The port aileron's servo lies on a removable tray that closes a 78 x 83 mm opening in the wing's lower skin, flush with its surface. Design what the tray is screwed to. From the hinge line (x aft, z up) the opening runs from x = -129 to -51; along the span, measured outboard from the push rod, it runs from y = -12 to 71. The 1.2 mm skin is curved: its inner face lies at about z = -23 at the front and -18 at the rear. The tray seats at z = -15 on four M3 screws at x = -121 and -59, y = -6 and 65. Servo and arm pass upward between y = -1 and 60, over the opening's full length. A foam core leaves 6 mm round the opening, up to z = -6. The push rod pulls with up to 250 N along x. Build rate: 60 a year.

The underside must follow a curved skin while the tray's seat stays flat. Printing in PA12 powder gives both in one piece, with no tool for 60 a year.

A rim 5 mm wide runs round the opening and is bonded to the skin's inside, with 0.1 mm for glue. It also stiffens the cut edge. Its corners are rounded, like the opening's.

Two ledges, 11 mm wide, cross the ends along the span and carry the tray. They are 7 mm thick, from z = -15 to -8, and have four 4 mm holes for threaded inserts 4 mm long. The other two sides have no ledge, because the servo needs the full 78 mm there. The rod pulls close to the screws at y = -6, so those two take the most of its 250 N, about 115 N each. The top at z = -8 stays 2 mm under the foam.

The model, in FreeCAD:

```python
"""Port aileron servo frame."""

import math
import FreeCAD as App
import Part
from FreeCAD import Vector

UPPER, LOWER = FACES = (1, -1)
BOND = 0.1
WING_SKIN = 1.2
ROUTER_R = 3
ROOT_SECTION, TIP_SECTION, TAPER_END = (-129, 342, 69, 14), (-44, 259, 44, 9), 1920
TRAILING_EDGE = 1.5  # half its thickness
AILERON_FROM = 899
AILERON_TO = 1796
AILERON_SHARE = 0.76
AILERON_HORN_Y = 24
SERVO_LENGTH, SERVO_WIDTH, SERVO_DEPTH, SERVO_LINK = 60, 30, 48, 75
SERVO_Y = 9
SERVO_EAR = (8, 8, 3)
UP = Vector(0, 0, 1)


def blend(a, b, share):
    return tuple(p + (q - p) * share for p, q in zip(a, b))


def block(x, y, z):
    """A box between two values on each axis."""
    return Part.makeBox(x[1] - x[0], y[1] - y[0], z[1] - z[0], Vector(x[0], y[0], z[0]))


def foil_height(u, thickness, camber, face):
    """Height of one face of a NACA four-digit section at the share u of its chord."""
    naca = 10 * (0.2969 * math.sqrt(u) - 0.126 * u - 0.3516 * u**2 + 0.2843 * u**3 - 0.1036 * u**4)
    return 4 * camber * u * (1 - u) + face * (thickness / 2 * naca + TRAILING_EDGE * u)


def foil(y, nose, tail, thickness, camber, face, steps=12):
    shares = [(k / steps) ** 2 for k in range(steps + 1)]
    return [Vector(nose + u * (tail - nose), y, foil_height(u, thickness, camber, face)) for u in shares]


def foil_at(row, x, face):
    return foil_height((x - row[1]) / (row[2] - row[1]), *row[3:], face)


def heading(points, k):
    if k == 0:
        return (points[1] * 4 - points[0] * 3 - points[2]) / 2
    if k == len(points) - 1:
        return heading(points[::-1], 0) * -1
    return (points[k + 1] - points[k - 1]) / 2


def curve(points):
    spline = Part.BSplineCurve()
    spline.interpolate(
        Points=points,
        Parameters=[float(k) for k in range(len(points))],
        InitialTangent=heading(points, 0),
        FinalTangent=heading(points, len(points) - 1),
    )
    return spline.toShape()


def inset(sections, wall, face):
    """Flat sections moved inward by the wall, square to the surface that they span."""
    moved = []
    for k, points in enumerate(sections):
        before, after = sections[max(k - 1, 0)], sections[min(k + 1, len(sections) - 1)]
        inside = 0 < k < len(sections) - 1
        ways = [(b - p).normalize() + (p - a).normalize() if inside else b - a for a, p, b in zip(before, points, after)]
        normals = [heading(points, i).cross(way).normalize() for i, way in enumerate(ways)]
        inward = -wall * math.copysign(1, normals[len(points) // 2].z * face)
        row = [p + n * inward for p, n in zip(points, normals)]
        level = sum(p.y for p in row) / len(row)
        row = [p + way * ((level - p.y) / way.y) for p, way in zip(row, ways)]
        # a trailing edge keeps a wall too
        tip = heading(row, len(row) - 1)
        row[-1] = row[-1] + tip * ((points[-1].x - wall - row[-1].x) / tip.x)
        moved.append([p if abs(was.z) > 1e-6 else Vector(p.x, p.y, 0) for p, was in zip(row, points)])  # rims stay on the parting
    return moved


def skirted(points, face, wall):
    """Closes one face's outline by a skirt that runs on past the parting."""
    first, last, skirt = points[0], points[-1], -face * (6 + wall)
    corners = [last, Vector(last.x, last.y, skirt), Vector(first.x, first.y, skirt), first]
    return Part.Wire([curve(points), *(Part.makeLine(a, b) for a, b in zip(corners, corners[1:]))])


def wing_row(y):
    return (y, *blend(ROOT_SECTION, TIP_SECTION, y / TAPER_END))


def wing_body(face, wall):
    """What lies within the tapered wing's skin, less the wall."""
    rows = [wing_row(-40), wing_row(TAPER_END), wing_row(TAPER_END + 50)]
    sections = inset([foil(*row, face) for row in rows], wall, face)
    return Part.makeLoft([skirted(points, face, wall) for points in sections[:2]], True, True)


def aileron_section(y):
    """The hinge point at y."""
    row = wing_row(y)
    x = row[1] + AILERON_SHARE * (row[2] - row[1])
    top, bottom = (foil_at(row, x, face) for face in FACES)
    return Vector(x, y, (top + bottom) / 2)


HINGES = (aileron_section(AILERON_FROM), aileron_section(AILERON_TO))
HINGE_WAY = (HINGES[1] - HINGES[0]).normalize()
HINGE_X = HINGE_WAY.cross(UP).normalize()
AILERON_HINGE = App.Placement(HINGES[0], App.Rotation(HINGE_X, HINGE_WAY, HINGE_X.cross(HINGE_WAY), "ZXY"))
AILERON_LINK = AILERON_HINGE * App.Placement(Vector(0, AILERON_HORN_Y, 0), App.Rotation())
LEDGE = 11


def bay_box(more=0):
    front, rear = -SERVO_LINK - SERVO_LENGTH + SERVO_WIDTH / 2, -SERVO_LINK + SERVO_WIDTH / 2
    return (front - SERVO_EAR[0] - 1 - more, rear + SERVO_EAR[0] + 1 + more), (-1 - LEDGE - more, SERVO_Y + SERVO_DEPTH + 3 + LEDGE + more)


def bay_window(top, more=0):
    """The bay's rounded outline, 25 deep from the top down."""
    x, y = bay_box(more)
    window = block(x, y, (top - 25, top))
    return window.makeFillet(ROUTER_R + 1 + more, [e for e in window.Edges if e.BoundBox.ZLength > 1])


def bay_screws():
    (x0, x1), (y0, y1) = bay_box(-LEDGE / 2 - 0.5)
    return [(x, y) for x in (x0 + 2, x1 - 2) for y in (y0, y1)]


floor = -SERVO_WIDTH / 2
(x0, x1), (y0, y1) = bay_box()
body = wing_body(LOWER, WING_SKIN + BOND).transformed(AILERON_LINK.inverse().toMatrix())
rim = bay_window(floor + 7, 5).common(body)
rim = rim.cut(bay_window(floor))
rim = rim.cut(block((x0, x1), (y0 + LEDGE, y1 - LEDGE), (floor - 1, 20)))
for x, y in bay_screws():
    rim = rim.cut(Part.makeCylinder(2, 20, Vector(x, y, floor - 10)))
rim = rim.removeSplitter()

# Pieces are drawn for starboard; the port piece is the mirror image.
result = rim.mirror(Vector(0, 0, 0), Vector(0, 1, 0))
Part.show(result)
```
